Needed: the long body of one fork of a pallet truck, 240 a year. Distances run from the lift shaft's axis toward the tip; heights are from the floor with the forks lowered.

- It enters a pallet opening 227.5 wide and 100 high. Width 170, top at 85.
- It starts in the heel plate at 50. The fork ends at 1,210.
- A separate nose with 5 mm walls takes over the sides from 1,092 and narrows to 84 at the tip; its underside is at 46.
- Roller arm: pivot at 825, height 26, pushed in from the side. Its bushes, 23 outside, sit in blocks against the inside of the sides.
- A push-rod eye, 95 wide and 30 long, reaches height 81 at 822.
- Bars of 15 × 6 run inside along both lower edges from 290 to 774.
- From the heel to 290, a sole plate 6 thick is welded in between the lower edges, open in the middle for the rod. A cheek 15 thick is welded under the top as far as 380. Both stiffen the fork's root.
- Loads: 7.4 kN of pallet; at the pivot up to 12 kN upward and 42 kN toward the tip.

The pivot's loads matter most: 12 kN lifts the fork there and 42 kN pulls it low down, so both stretch its foot. A channel open at the bottom leaves room for rod and arm and puts steel at top and sides.

I fold it from 5 mm S355 with an inside radius of 8, the sides reaching down to height 28. With the two bars the section has about 1,500 mm² and 16,500 mm³ at its foot. Where the bars begin, the pivot bends it with 12 × 0.535 + 42 × 0.041 = 8.1 kNm, and the pallet takes off 2.9. The rest gives about 318 MPa, plus 28 from the pull. This rare case comes close to the yield of 355 and needs a load test.

The eye would hit the top's underside at 80. A window 104 × 210 with 15 radii clears it and lies open over the roller.

Notches of 13 radius in the feet of the sides clear the bushes by 1.5, so the pivot can be pushed in while the blocks carry it.

The sides end at 1,090, their feet sloping up to 46 to meet the nose. The top runs on to the tip as a tongue inside it.

The part in FreeCAD (millimetres):

```python
"""Fork."""

import math

import FreeCAD as App
import Part
from FreeCAD import Vector


def symmetric(*half):
    """An outline from its right half, which is listed from the bottom up."""
    return [*half, *[(-p[0], *p[1:]) for p in reversed(half)]]


PLATE = 10
LUG_REACH = 50
HEEL_Y = LUG_REACH
FORK_W, FORK_T, FORK_R, FORK_TOP, FORK_FOOT, FORK_LENGTH = 170, 5, 8, 85, 28, 1150  # 550 over both: EN 13698-1 Euro pallet
FORK_TIP = HEEL_Y + PLATE + FORK_LENGTH
NOSE_Y, NOSE_FOOT, NOSE_HALF, NOSE_R = FORK_TIP - 120, 46, 42, 20
NOSE = [(FORK_W / 2, NOSE_Y + 2), (NOSE_HALF, FORK_TIP), (-NOSE_HALF, FORK_TIP), (-FORK_W / 2, NOSE_Y + 2)]
PIVOT = (825, 26)
PIVOT_BUSH = 23
WINDOW = (104, 210, PIVOT[0] + 80)


def outline(points):
    """A polygon face in XY; a third number rounds that corner."""
    corners = [Vector(p[0], p[1], 0) for p in points]
    ends, arcs = [], []
    for i, p in enumerate(points):
        corner = corners[i]
        if len(p) > 2 and p[2]:
            r = p[2]
            u = (corners[i - 1] - corner).normalize()
            v = (corners[(i + 1) % len(corners)] - corner).normalize()
            a = u.getAngle(v) / 2
            start, end = corner + u * (r / math.tan(a)), corner + v * (r / math.tan(a))
            middle = corner + (u + v).normalize() * (r / math.sin(a) - r)
            ends.append((start, end))
            arcs.append(Part.Arc(start, middle, end).toShape())
        else:
            ends.append((corner, corner))
            arcs.append(None)
    edges = []
    for i, arc in enumerate(arcs):
        edges.append(Part.LineSegment(ends[i - 1][1], ends[i][0]).toShape())
        if arc:
            edges.append(arc)
    return Part.Face(Part.Wire(edges))


def window(x0, x1, y0, y1, r):
    return outline([(x0, y0, r), (x1, y0, r), (x1, y1, r), (x0, y1, r)])


def inset_line(points, t):
    """An open polyline, moved by t to its left."""
    line = [Vector(p[0], p[1], 0) for p in points]
    normals = [Vector(0, 0, 1).cross(b - a).normalize() for a, b in zip(line, line[1:])]
    moved = [p + (m + n) * (t / (1 + m.dot(n))) for p, m, n in zip(line, normals[:1] + normals, normals + normals[-1:])]
    return [(p.x, p.y) for p in moved]


def strip(points, t, r):
    """The section of a folded sheet whose outside runs anticlockwise through the points; r is the inside radius."""
    bent = lambda line, radius: [line[0], *[(*p, radius) for p in line[1:-1]], line[-1]]
    return outline(bent(points, r + t) + bent(inset_line(points, t), r)[::-1])


FORK_LINE = symmetric((FORK_W / 2, FORK_FOOT), (FORK_W / 2, FORK_TOP))

half, flat, under = FORK_W / 2, FORK_W / 2 - FORK_T - FORK_R, FORK_TOP - FORK_T
inside = inset_line(NOSE, FORK_T + 0.2)

section = strip(FORK_LINE, FORK_T, FORK_R)
section.Placement = App.Placement(Vector(0, NOSE_Y, 0), App.Rotation(Vector(1, 0, 0), 90))
fork = section.extrude(Vector(0, HEEL_Y - NOSE_Y, 0))

# the tip
tip = outline([(flat, NOSE_Y), inside[0], (*inside[1], NOSE_R), (*inside[2], NOSE_R), inside[3], (-flat, NOSE_Y)])
tip = tip.translated(Vector(0, 0, under)).extrude(Vector(0, 0, FORK_T))
tip = tip.common(Part.makeBox(2 * (flat - 1), FORK_TIP - NOSE_Y, FORK_T, Vector(1 - flat, NOSE_Y, under)))
fork = fork.fuse(tip).removeSplitter()

opening = window(-WINDOW[0] / 2, WINDOW[0] / 2, WINDOW[2] - WINDOW[1] / 2, WINDOW[2] + WINDOW[1] / 2, 15)
fork = fork.cut(opening.translated(Vector(0, 0, under)).extrude(Vector(0, 0, FORK_T)))

pivot = Part.makeCylinder(PIVOT_BUSH / 2 + 1.5, FORK_W, Vector(-half, *PIVOT), Vector(1, 0, 0))
slope = Part.Face(Part.makePolygon([
    Vector(-half, NOSE_Y - 70, FORK_FOOT),
    Vector(-half, NOSE_Y, FORK_FOOT),
    Vector(-half, NOSE_Y, NOSE_FOOT),
    Vector(-half, NOSE_Y - 70, FORK_FOOT),
])).extrude(Vector(FORK_W, 0, 0))
fork = fork.cut(pivot).cut(slope).removeSplitter()

result = fork
Part.show(result)
```
